A locked roadside cabinet needs 400 of these a year: each is a corner post, 674 mm of side wall and the jamb of a door on both faces, in rain and sun, and must stop a wire pushed past a door's edge. From the outer corner and the pad, hinge leaves bolt on 47 mm along the front at heights of 300 and 1,066 mm and 651 mm along the side at 170 and 1,185 mm, with bolts 38 mm above and below; the doors, 25 mm deep with 2.5 mm skins, start 74 and 678 mm along, between rails ending at 107 and 1,251 mm, under a roof at 1,331.5 mm. The rails' backs stand 39.5 mm in; the side door's rails take M8 bolts 694 mm along at 91 and 1,267 mm, and the roof takes one 35 mm along the front at 1,308 mm. A lifting tab, bolted 102 mm along the side at 1,158 and 1,308 mm, pulls 6.6 kN at 30° from plumb, a tank bracket has M12 bolts 634 mm along at 315, 562 and 809 mm, and M12 pad anchors stand 27 mm inside, 150 and 500 mm along.

Post, wall and both jambs are one sheet, so the corner has no seam to leak or rust. It is 2.5 mm S235, laser-cut, folded with one inside radius of 2.5 mm, and painted.

Beside each doorway the sheet folds into a gutter 41 mm wide and 42 mm deep. The door's rim sits in it, and the gutter's far lip comes forward to the back of the door skin. Rain runs down inside it, and a wire pushed past the door's edge meets steel. The lips stop at the rails. Their cut edges face out of the open doorway, where a hand meets them and could be cut by a corner left sharp from the laser, so both corners of each are broken by 0.4 mm before painting.

The folds also stiffen the post under the hinges and the lifting tab. The sling's upright share, 6.6 kN × cos 30° = 5.7 kN, bears on two M8 bolts with 5,700 / (2 × 8 × 2.5) = 143 MPa, below the steel's 235 MPa yield.

At the foot, a 46 mm flange turns inward, so the anchors can be reached only from inside the locked cabinet. Its 14 × 30 mm slots allow 9 mm each way along the wall for anchors out of place.

The part in CadQuery (millimetres):

```python
"""Corner panel left."""

import cadquery as cq

EDGE_BREAK = 0.4  # on cut edges that a hand meets
WIDTH, DEPTH, HEIGHT = 2007, 2159, 1334  # over the roof
SHEET = 2.5  # and its inside bend radius
MID, FOLD = SHEET / 2, 2 * SHEET  # the sheet's middle line, and the outside radius of a bend
HALF_W, HALF_D = WIDTH / 2 - SHEET, DEPTH / 2 - SHEET
WALL_TOP = HEIGHT - FOLD
POST = 70
SIDE_OPEN = 403
PANEL = HALF_D - SIDE_OPEN  # side wall of a corner panel
GUTTER_W, GUTTER_D = 41, 42  # jamb channel that takes the door's edge
SILL_Z = 77
HEADER_Z = 1281
RAIL_STEP = 30
RAIL_BOLT_IN, RAIL_BOLT_Z = 20, (SILL_Z + 14, HEADER_Z - 14)
BASE_FLANGE, ANCHOR_Y = 46, (150, 500)
ROOF_BOLT_Z = 1308
ROOF_BOLT_PITCH = 322
ROOF_BOLT_X = [k * ROOF_BOLT_PITCH for k in range(-3, 4)]
TAB_Y = 975
TAB_BOLTS = (0, -150)
DOOR_GAP = 4
HINGE_Z, SIDE_HINGE_Z = (300, 1066), (170, 1185)
LEAF_BOLT_X, LEAF_BOLT_Z = 25, (-38, 38)
BRACKET_Z = 562
BRACKET_BOLT_Z = (-247, 0, 247)
WALL_BOLT_Y = 443


def block(x, y, z):
    size = [b - a for a, b in (x, y, z)]
    return cq.Workplane("XY").box(*size, centered=False).translate((x[0], y[0], z[0]))


def folded(section, points):
    """Section of a sheet whose middle line runs through the points, with square bends of inside radius SHEET."""
    setback = SHEET + MID
    for run in (points, points[::-1]):  # up one face of the sheet and back down the other
        spine = [cq.Vector(*p) for p in run]
        ways = [(b - a).normalized() for a, b in zip(spine, spine[1:])]
        offsets = [cq.Vector(-w.y, w.x) * MID for w in ways]
        start, end = spine[0] + offsets[0], spine[-1] + offsets[-1]
        section = section.moveTo(start.x, start.y) if run is points else section.lineTo(start.x, start.y)
        for corner, a, b, before, after in zip(spine[1:], ways, ways[1:], offsets, offsets[1:]):
            bend = corner - a * setback + before
            here = corner + b * setback + after
            section = section.lineTo(bend.x, bend.y).tangentArcPoint((here.x, here.y), relative=False)
        section = section.lineTo(end.x, end.y)
    return section.close()


NECK_12 = 12.5


def hinge_holes(x, heights):
    return [(x, z + dz) for z in heights for dz in LEAF_BOLT_Z]


def make_corner_panel_right():
    """Door post, side wall and both jamb gutters in one sheet. The origin is the outer corner."""
    front_lip, side_lip, step = -POST - GUTTER_W, PANEL + GUTTER_W, GUTTER_D - MID
    panel = folded(
        cq.Workplane("XY"),
        [(front_lip + MID, SHEET), (front_lip + MID, step), (MID - POST, step), (MID - POST, MID), (-MID, MID),
         (-MID, PANEL - MID), (-step, PANEL - MID), (-step, side_lip - MID), (-SHEET, side_lip - MID)],
    ).extrude(WALL_TOP)
    for z in ((0, SILL_Z + RAIL_STEP + 0.5), (HEADER_Z - RAIL_STEP - 0.5, WALL_TOP)):  # the lips stop at the rails
        panel = panel.cut(block((front_lip, front_lip + FOLD), (0, GUTTER_D), z))
        panel = panel.cut(block((-GUTTER_D, 0), (side_lip - FOLD, side_lip), z))
    for x, y in ((front_lip + MID, SHEET), (-SHEET, side_lip - MID)):  # the lips' cut edges, in the open doorways
        cut_edge = panel.faces(cq.NearestToPointSelector((x, y, (SILL_Z + HEADER_Z) / 2)))
        panel = cut_edge.edges("|Z").chamfer(EDGE_BREAK)

    foot = (GUTTER_D + 6, PANEL - 12)
    panel = panel.cut(block((-SHEET, 0), (foot[0] - 3, foot[1] + 3), (0, 7)))  # bend reliefs
    flange = folded(
        cq.Workplane("XZ", origin=(0, foot[0], 0)), [(-MID, 20), (-MID, MID), (-BASE_FLANGE, MID)]
    ).extrude(foot[0] - foot[1])
    panel = panel.union(flange)

    # M12 anchors in the pad
    anchors = cq.Workplane("XY").pushPoints([(-27, y) for y in ANCHOR_Y]).slot2D(30, 14, 90).extrude(SHEET)
    front_holes = (
        cq.Workplane("XZ")
        .pushPoints([(ROOF_BOLT_X[-1] - HALF_W, ROOF_BOLT_Z), *hinge_holes(LEAF_BOLT_X - POST - DOOR_GAP / 2, HINGE_Z)])
        .circle(9 / 2)
        .extrude(-SHEET)
    )
    tab_holes = (
        cq.Workplane("YZ", origin=(-SHEET, 0, 0))
        .pushPoints([(HALF_D - TAB_Y, ROOF_BOLT_Z + z) for z in TAB_BOLTS])
        .circle(9 / 2)
        .extrude(SHEET)
    )
    rail_holes = (
        cq.Workplane("YZ", origin=(-GUTTER_D, 0, 0))
        .pushPoints([(PANEL + RAIL_BOLT_IN, z) for z in RAIL_BOLT_Z])
        .circle(9 / 2)
        .extrude(SHEET)
    )
    bracket_holes = (
        cq.Workplane("YZ", origin=(-SHEET, 0, 0))
        .pushPoints([(HALF_D - WALL_BOLT_Y, BRACKET_Z + z) for z in BRACKET_BOLT_Z])
        .rect(NECK_12, NECK_12)
        .extrude(SHEET)
    )
    return panel.cut(anchors).cut(front_holes).cut(tab_holes).cut(rail_holes).cut(bracket_holes)


side_hinge_holes = (
    cq.Workplane("YZ")
    .pushPoints(hinge_holes(PANEL + DOOR_GAP / 2 - LEAF_BOLT_X, SIDE_HINGE_Z))
    .circle(9 / 2)
    .extrude(SHEET)
)
panel = make_corner_panel_right().mirror("YZ").cut(side_hinge_holes)  # it carries the side door

result = panel
```
